Each driven wheel of a poultry house robot hangs on a sprung arm, and this part ends the arm's travel softly, both up and down.

- A fixed 12 mm pin runs through it, between two plates 84 mm apart.
- The arm is a 12 mm thick aluminium plate with a 28 mm hole round the pin. It stands 7.5 mm from the inner plate.
- The hole's centre is 45 mm from the arm's pivot; the wheel's axle is 135 mm from it.
- The wheel needs at least 13 mm of travel each way from the middle.
- At the end of travel the arm presses with up to 320 N.
- Damp air with ammonia, dust, up to 30 °C.
- It should need no fastening of its own.

Yearly need: 200.

Metal on metal would hammer the hole and the pin at the end of each full stroke, so the pin wears a rubber tube. EPDM stands damp and ammonia.

The outside diameter sets the travel. At 18 mm it leaves (28 − 18)/2 = 5 mm all round, which is 5 × 135/45 = 15 mm at the wheel. The wall is then 3 mm. Pressed by 320 N against the 12 mm pin, over 12 × 12 mm, the rubber carries about 2.2 MPa.

Only 12 mm of the length is ever struck, but the tube is cut to 83.2 mm. It nearly fills the 84 mm between the plates, so it cannot wander out from under the arm, and it needs no collar or glue. A plain cut from tube stock is the whole job.

CAD program (CadQuery, mm):

```python
"""Stop sleeve."""

import cadquery as cq

PIN_D = 12
SLEEVE_L = 81.2
STOP_D = 18
PIVOT_T = 1  # added to SLEEVE_L at each end, which makes the tube 83.2 long

result = (
    cq.Workplane("XY")
    .circle(STOP_D / 2)
    .circle(PIN_D / 2)
    .extrude(SLEEVE_L + 2 * PIVOT_T)
)
```
